We need a mount and cover for the camera of an indoor drone. It floats on four soft dampers, and nothing else may touch it.

Heights are from the main plate's top, x from the rotors' middle, mm. The damper necks, 3 across and 2 long, stand at (20.1, ±13) and (47.1, ±17) and start 4.5 up. Between them the 2 thick plate is open, 30 wide from x = 24 to 43 and 27 wide ahead of that. The guard's deck lies 11.1 below the datum. Stay under 30 high and ahead of x = 8. The suspension moves 1 each way.

The camera is 25.5 long, 20 wide and 23.3 high. Each side has two M2 threads, 16 apart one above the other, 4 deep and 6.7 ahead of its back. They stand in an upright rib, 3.2 wide and 19.2 long; the camera is 20 wide over these ribs and 18.6 elsewhere. Its lead leaves at the rear. Users set it from 5° to 20° up.

In a 50 g crash the 12 g camera pulls with 6 N. Yearly quantity: 4,000.

The shape is a thin shell with ears, cheeks and a slot, which suits one injection moulding in PA6. Slides at the sides form the slot and pivot holes.

A 2 mm flange carries the ears, matched to the damper necks. Over it stands a hood with a 1.2 mm wall, a window on top and a 6 mm notch at the rear for the camera's lead.

To keep the camera low, two cheeks hang through the plate's opening and hold its lower screws 5 mm below the plate's top. The cheeks end almost 9 mm below it, about 2 mm above the guard, which covers the 1 mm of travel.

The lower screws are the pivot. The upper ones run in a curved slot at 16 mm radius, from 2° to 25°, and its ends are the stops. The crash load, about 10 mm from the pivot, asks only 6 x 10 / 16 = 4 N of clamping friction. The inner sides stand 20 mm apart, so the screws pull them flat against the camera.

The part in build123d (millimetres):

```python
"""Canopy. z runs up from the floor, so the brief's datum, the main plate's top, lies at z = 30; x is the brief's."""

import functools
import math
from build123d import *

SIDES = (-1, 1)
DRAFT = 1
MOTOR_Y = 32.6
PLATE_Z, PLATE_T = 28, 2
PLATE_TOP = PLATE_Z + PLATE_T
REAR_DAMPER, FRONT_DAMPER = (20.1, 13), (47.1, 17)
M2 = 2
M2_CLEAR = 2.2
DAMPER_NECK = 3
DAMPER_GAP = 4.5
FLANGE_Z, FLANGE_T = PLATE_TOP + DAMPER_GAP, 2
FLANGE_EDGE = [(17.4, 0, 0), (17.9, 9.2, 2), (16.2, 11.4, 3), (17, 16.7, 3.4), (22.6, 16.6, 3), (24.6, 14.3, 2.5), (42.6, 14.3, 2.5), (44, 20.4, 3.3), (50.4, 20.4, 3.3), (50.4, 0, 0)]
HOOD = [(18.4, 6, 37.5, 2.3, 2.6), (20.2, 8.6, 39.7, 2.4, 3.8), (24, 10.6, 42.7, 2.7, 5.2), (28, 11.4, 45.4, 3, 5.8), (33, 11.8, 47.9, 3.1, 6),
        (38, 12, 49.3, 3.2, 6), (44, 12.1, 50.3, 3.2, 5.8), (52, 12.1, 50.8, 3.2, 5.8)]  # x, half width, top, fullness, half width of the raised spine
HOOD_FOOT = [(18.2, 6.2, 3), (22.4, 11.3, 9), (30, 12.9, 20), (53, 13.1, 0)]
FOOT_BLEND = [(-0.1, 0), (0.3, 0.6), (0.9, 1), (2, 1.7)]  # height over the flange, shrinking of the outline
HOOD_WALL, SPINE_H, SPINE_BLEND, HOOD_STEPS = 1.2, 0.7, 0.35, 48
BROW = [(50.6, FLANGE_Z), (47.2, 43), (41.4, 51)]  # the front edge in side view, as (x, z)
HOOD_WINDOW, NOTCH_W, NOTCH_Z = [(23.7, 4.6, 1.8), (32.3, 3.5, 1.8)], 6, 38.2
CAMERA_W = 20
CAMERA_HOLES = 16
CAMERA_RIB = 3.2
PIVOT_X, PIVOT_Z, TILT, LEAST_TILT = 37, 25, 25, 2  # the slot's length gives the range
CHEEK_Y, CHEEK_ROUND, CHEEK = 12.5, 0.7, [(27.4, FLANGE_Z, 0), (30, 24.5, 3), (35.5, 21, 3), (43.4, 23, 2), (43.6, FLANGE_Z, 0)]
SEAT_Y, SEAT = 12.7, [(27.6, FLANGE_Z + 1, 0), (28.6, 41, 2.6), (33, 42.4, 4), (39, 42.6, 2.2), (38.8, FLANGE_Z + 1, 0)]
SEAT_BLEND = [(0, 0), (0.3, 0.45), (1.6, 1), (4.2, 2.2)]  # depth behind the face, growth of the outline
DAMPER_XY = [(x, side * y) for x, y in (REAR_DAMPER, FRONT_DAMPER) for side in SIDES]


def polar(radius, angle):
    return radius * math.cos(math.radians(angle)), radius * math.sin(math.radians(angle))


def flipped(corners):
    """The same corners on the other side of the centre line."""
    return [(x, -y, r) for x, y, r in reversed(corners)]


def both_halves(corners):
    return [*corners, *(c for c in flipped(corners) if c[1])]


def both_halves_across(corners):
    return [*corners, *((-x, y, r) for x, y, r in reversed(corners))]


def anticlockwise(corners):
    return sum(a[0] * b[1] - b[0] * a[1] for a, b in zip(corners, corners[1:] + corners[:1])) > 0


def corner_arcs(corners):
    """Start, middle and end of the arc at each (x, y, radius) corner; a radius shrinks where the sides are too short for it."""
    points = [Vector(x, y) for x, y, _ in corners]
    count = len(points)
    ways = [((points[k - 1] - p).normalized(), (points[(k + 1) % count] - p).normalized()) for k, p in enumerate(points)]
    halves = [math.radians(a.get_angle(b)) / 2 for a, b in ways]
    needs = [c[2] / math.tan(half) for c, half in zip(corners, halves)]
    fits = [min(1, 0.97 * (points[(k + 1) % count] - p).length / max(needs[k] + needs[(k + 1) % count], 1e-9)) for k, p in enumerate(points)]
    arcs = []
    for k, (p, (a, b), half) in enumerate(zip(points, ways, halves)):
        leg = needs[k] * min(fits[k - 1], fits[k])
        rise = leg * math.tan(half) * (1 / math.sin(half) - 1)
        arcs.append((p + a * leg, p + (a + b).normalized() * rise if leg else p, p + b * leg))
    return arcs


def rounded_face(corners):
    """The face inside (x, y, radius) corners."""
    arcs, edges = corner_arcs(corners if anticlockwise(corners) else corners[::-1]), []
    for (start, middle, end), following in zip(arcs, arcs[1:] + arcs[:1]):
        if (end - start).length > 1e-6:
            edges.append(Edge.make_three_point_arc(start, middle, end))
        edges.append(Edge.make_line(end, following[0]))
    return Face(Wire(edges))


def across(corners, half):
    """A side outline of (x, z, radius) corners, run half each way across the craft."""
    with BuildPart() as prism:
        with BuildSketch(Plane.XZ):
            add(rounded_face(corners))
        extrude(amount=half, both=True)
    return prism.part


def between_walls(half, z, lean, x_from, x_to):
    """The room between two side walls that stand half from the middle at height z, and open upward by lean degrees."""
    low, high = (half + (level - z) * math.tan(math.radians(lean)) for level in (0, 60))
    with BuildPart() as room:
        with BuildSketch(Plane.YZ.offset(x_from)):
            Polygon((-low, 0), (low, 0), (high, 60), (-high, 60), align=None)
        extrude(amount=x_to - x_from)
    return room.part


def hood_section(x, half, top, fullness, spine, wall):
    """The outline across the canopy at x, or that of the room inside a wall."""
    foot, points = FLANGE_Z - (1 if wall else 0), []
    for step in range(HOOD_STEPS + 1):
        turn = math.pi * (step / HOOD_STEPS - 0.035 * math.sin(4 * math.pi * step / HOOD_STEPS))
        y = math.copysign(abs(math.cos(turn)) ** (2 / fullness), math.cos(turn)) if 2 * step != HOOD_STEPS else 0
        rise = abs(math.sin(turn)) ** (2 / fullness) if 0 < step < HOOD_STEPS else 0
        y *= (half - wall) * (1 - 0.03 * rise)
        raised = SPINE_H * (1 - math.tanh((abs(y) - spine) / (SPINE_BLEND + wall / 4))) / 2
        points.append((x, y, foot + (top - SPINE_H - 1.2 * wall - foot + raised) * rise))
    return Wire([Edge.make_spline([Vector(p) for p in points], parameters=list(range(len(points)))), Edge.make_line(points[-1], points[0])])


@functools.cache
def hood(wall=0):
    return Solid.make_loft([hood_section(x + wall * (k == 0) + wall * (k == 1) / 2, *row, wall) for k, (x, *row) in enumerate(HOOD)])


@functools.cache
def behind_brow():
    """All that lies behind the canopy's slanted front edge."""
    with BuildPart() as room:
        with BuildSketch(Plane.XZ):
            with BuildLine():
                ThreePointArc(*BROW)
                Polyline(BROW[-1], (0, BROW[-1][1]), (0, 0), (BROW[0][0], 0), BROW[0])
            make_face()
        extrude(amount=MOTOR_Y, both=True)
    return room.part


def hood_foot():
    """The blend from the flange up into the hood."""
    with BuildPart() as foot:
        for height, less in FOOT_BLEND:
            with BuildSketch(Plane.XY.offset(FLANGE_Z + FLANGE_T + height)):
                add(rounded_face(both_halves([(x + less * (1, 0.6, 0, 0)[k] * (1 + height / 2), y - less, r) for k, (x, y, r) in enumerate(HOOD_FOOT)])))
        loft(ruled=True)
    return foot.part


def slot_point(tilt):
    """Where the clamp screw stands, as (x, z), when the camera looks up by tilt."""
    dx, dz = polar(CAMERA_HOLES, 90 + tilt)
    return PIVOT_X + dx, PIVOT_Z + dz


@functools.cache
def canopy_top():
    """Flange, hood and screw seats as one solid lump."""
    with BuildPart() as top:
        with BuildSketch(Plane.XY.offset(FLANGE_Z)):
            add(rounded_face(both_halves(FLANGE_EDGE)))
        extrude(amount=FLANGE_T)
        fillet(top.edges().group_by(Axis.Z)[-1], 0.5)
        add(hood() & behind_brow())
        add(hood_foot() & behind_brow())
        for side in SIDES:
            for depth, growth in SEAT_BLEND:
                with BuildSketch(Plane.XZ.offset(side * (SEAT_Y - depth))):
                    add(rounded_face([(x + growth * ((k > 2) - (k < 2)), z + growth * bool(r), r and r + growth) for k, (x, z, r) in enumerate(SEAT)]))
            loft(ruled=True)
    return top.part


@functools.cache
def canopy_cheeks():
    with BuildPart() as cheeks:
        add(across(CHEEK, MOTOR_Y))
        add(between_walls(CHEEK_Y, PIVOT_Z, 0.6, 0, 60), mode=Mode.INTERSECT)
        fillet([e for e in cheeks.edges() if abs(e.center().Y) > CAMERA_W / 2 and e.center().Z < FLANGE_Z - 1], CHEEK_ROUND)
        add(between_walls(CAMERA_W / 2, slot_point(TILT)[1], -0.6, 0, 60), mode=Mode.SUBTRACT)
    return cheeks.part


@functools.cache
def canopy_room():
    """The hollow under the hood: flat sides that clamp the camera, and a way for its side ribs."""
    rear, front = CHEEK[0][0], CHEEK[-1][0]
    reach, (rear_x, rear_z), (front_x, front_z) = CAMERA_RIB / 2 + 0.2, slot_point(TILT), slot_point(LEAST_TILT)
    rib_way = [(rear + 0.6, FLANGE_Z - 1, 0), (rear_x - reach - 0.1, rear_z + reach - 0.4, reach), (PIVOT_X - 3.5, front_z + reach - 0.2, 4), (front_x + reach, front_z + reach, reach), (front_x + reach + 1, FLANGE_Z - 1, 0)]
    inside = between_walls(CAMERA_W / 2, rear_z, -0.6, rear, front)
    with BuildPart() as room:
        add(hood(HOOD_WALL))
        add(across(rib_way, CAMERA_W))
        with BuildPart(mode=Mode.SUBTRACT):
            with Locations((rear, 0, 0)):
                Box(front - rear, 3 * CAMERA_W, 60, align=(Align.MIN, Align.CENTER, Align.MIN))
            add(inside, mode=Mode.SUBTRACT)
    return room.part


@functools.cache
def canopy_openings():
    """The window on top and the cable notch at the rear."""
    with BuildPart() as window:
        with BuildSketch(Plane.XY.offset(FLANGE_Z + FLANGE_T + 3)):
            add(rounded_face(both_halves(HOOD_WINDOW)))
        extrude(amount=12, taper=DRAFT)
    with BuildPart() as notch:
        with BuildSketch(Plane.YZ.offset(FLANGE_EDGE[0][0] - 1)):
            add(rounded_face(both_halves_across([(NOTCH_W / 2, FLANGE_Z - 1, 0), (NOTCH_W / 2 - 0.2, NOTCH_Z, 2.4)])))
        extrude(amount=6)
    return [window.part, notch.part]


def screw_ways():
    """The curved slot and the pivot hole, in side view."""
    with BuildSketch() as ways:
        with BuildLine(mode=Mode.PRIVATE) as arc:
            ThreePointArc(*map(slot_point, (TILT, (TILT + LEAST_TILT) / 2, LEAST_TILT)))
        SlotArc(arc.edge(), M2 + 0.1)
        with Locations((PIVOT_X, PIVOT_Z)):
            Circle(M2_CLEAR / 2)
    return ways.sketch


with BuildPart() as canopy:
    add(canopy_top())
    add(canopy_room(), mode=Mode.SUBTRACT)
    add(canopy_cheeks())
    add(canopy_openings(), mode=Mode.SUBTRACT)
    with BuildSketch(Plane.XZ):
        add(screw_ways())
    extrude(amount=MOTOR_Y, both=True, mode=Mode.SUBTRACT)
    with Locations(*DAMPER_XY):
        Hole(DAMPER_NECK / 2)

result = canopy.part
```
